In a robot's wrist, a small motor drives a bevel pinion some distance in front of it. This shaft connects them. Positions are measured along it from the wrist's bend axis.

- A slowly turning tube, Ø16, crosses the shaft's line at 0.
- Bevel pinion from 13 to 24: D-shaped bore Ø6, flat 0.6 deep, glued.
- Two ball bearings, 8 × 16 × 5, at 24 to 29 and 55 to 60. The gear's thrust pushes toward the motor.
- A fixed guard of 12 mm bore surrounds the shaft from 61 to 190.
- Coupling from 203: bore 8, hub 14 deep, with an M4 set screw at 209.5.
- Motor torque 1.6 N m peak, speed up to 6,900 rpm.
- Greased at the gear, dry elsewhere. 12 a year.

Starting from bright Ø10 bar in C45 saves most of the turning: the long middle, from 60 to 203, keeps the bar's own surface. It also keeps the full diameter where the shaft runs 143 mm without a bearing, and leaves 1 mm all round inside the guard.

Only the ends are turned. A Ø8 seat from 24 to 60 carries both bearings and is ground for a light press fit. Its tolerance is k5, 8.001 to 8.007, and the program draws the middle, 8.004. A seat of 8.01 would be 3 µm over k5 and could take up the play in such small bearings. The gear's back rests on the front bearing's inner ring and passes its thrust there; the step up to Ø10 at 60 keeps the shaft from sliding forward. In front, a Ø6 journal for the pinion begins at 12, which is 4 mm clear of the crossing tube. Behind, Ø8 enters the coupling by 11 mm.

Both ends have a flat, 0.6 deep: one for the pinion's D bore, one under the set screw. The thinnest section sees 16 × 1,600 / (π × 6³) = 38 MPa in torsion before the flat is allowed for, which is little for C45.

The part in build123d (millimetres):

```python
"""Pinion shaft."""

import math
from collections import namedtuple
from build123d import *

SEAT = 0.004  # on the bearings' seat: the middle of k5, which is 0.001 to 0.007
PLAY = 0.02  # off the shaft under the pinion and the coupling
NECK_L = 192
ROLL_HUB_FLOOR = 40
PINION_BLOCK_X = 24
PINION_BLOCK_L = 44
PINION_SHAFT_D = 8
PINION_BAR = 10


class Bevel(float):
    """A corner that is chamfered by so much."""


Run = namedtuple("Run", "a b centre sweep", defaults=(None, 0))  # a straight, or an arc of so many degrees


def runs(points, closed=True):
    """Straights and arcs through corner points (x, y), (x, y, Bevel) or (x, y, radius)."""
    spots, corners = [Vector(*p[:2]) for p in points], []
    for k, (p, spot) in enumerate(zip(points, spots)):
        if len(p) < 3 or not p[2]:
            corners.append(Run(spot, spot))
            continue
        before, after = (spot - spots[k - 1]).normalized(), (spots[(k + 1) % len(spots)] - spot).normalized()
        turn = math.atan2(before.cross(after).Z, before.dot(after))
        if isinstance(p[2], Bevel):
            corners.append(Run(spot - before * p[2], spot + after * p[2]))
        else:
            back = p[2] * math.tan(abs(turn) / 2)
            start = spot - before * back
            corners.append(Run(start, spot + after * back, start + Vector(-before.Y, before.X) * math.copysign(p[2], turn), math.degrees(turn)))
    joined = [r for c, n in zip(corners, corners[1:] + corners[:closed]) for r in (c, Run(c.b, n.a))]
    return [r for r in joined if (r.b - r.a).length > 1e-6]


def face_of(path):
    edges = [Edge.make_three_point_arc(r.a, r.centre + (r.a - r.centre).rotate(Axis.Z, r.sweep / 2), r.b) if r.sweep else Edge.make_line(r.a, r.b) for r in path]
    face = Face(Wire(edges))
    return face if face.normal_at().Z > 0 else -face


def turned(*corners, edge=0.5):
    """The half section of a round piece from its corners (diameter, z). Sharp outer corners get a lead-in chamfer."""
    points = [(c[0] / 2, *c[1:]) for c in corners]
    if sum(a[0] * b[1] - b[0] * a[1] for a, b in zip(points, points[1:] + points[:1])) < 0:
        points.reverse()
    broken = []
    for a, p, b in zip(points[-1:] + points, points, points[1:] + points[:1]):
        before, after = Vector(p[0] - a[0], p[1] - a[1]), Vector(b[0] - p[0], b[1] - p[1])
        room = min(before.length, after.length)
        sharp = len(p) == 2 and p[0] > 0 and room >= 0.8 and before.normalized().cross(after.normalized()).Z > 0.9
        broken.append((*p, Bevel(min(edge, round(room / 3, 1)))) if sharp else p)
    return runs(broken)


def section(path):
    return Plane.XZ * face_of(path)


COUPLING_L = 26
COUPLING_X = NECK_L + ROLL_HUB_FLOOR - 3 - COUPLING_L
PINION_X0, PINION_JOURNAL = 12, PINION_SHAFT_D + SEAT
PINION_BLOCK_END = PINION_BLOCK_X + PINION_BLOCK_L
PINION_SEAT, PINION_LIP, GEAR_FLAT = 6, 8, 0.6  # the pinion is glued on a flat
PINION_SHAFT = turned((0, PINION_X0), (PINION_SEAT - PLAY, PINION_X0), (PINION_SEAT - PLAY, PINION_BLOCK_X), (PINION_JOURNAL, PINION_BLOCK_X), (PINION_JOURNAL, PINION_BLOCK_END - PINION_LIP),
                      (PINION_BAR, PINION_BLOCK_END - PINION_LIP), (PINION_BAR, COUPLING_X), (PINION_SHAFT_D - PLAY, COUPLING_X), (PINION_SHAFT_D - PLAY, COUPLING_X + 11), (0, COUPLING_X + 11), edge=0.3)
PINION_FLAT = (PINION_SEAT / 2 - GEAR_FLAT, PINION_X0, PINION_BLOCK_X - 2)  # from the axis, and its two ends
COUPLING_FLAT = (PINION_SHAFT_D / 2 - GEAR_FLAT, COUPLING_X + 2, COUPLING_X + 11)


def flatted_shaft(profile, *flats):
    with BuildPart() as shaft:
        revolve(section(profile), Axis.Z)
        for height, z0, z1 in flats:
            with Locations((height, 0, z0)):
                Box(10, 20, z1 - z0, align=(Align.MIN, Align.CENTER, Align.MIN), mode=Mode.SUBTRACT)
    return shaft.part


result = flatted_shaft(PINION_SHAFT, PINION_FLAT, COUPLING_FLAT)
```
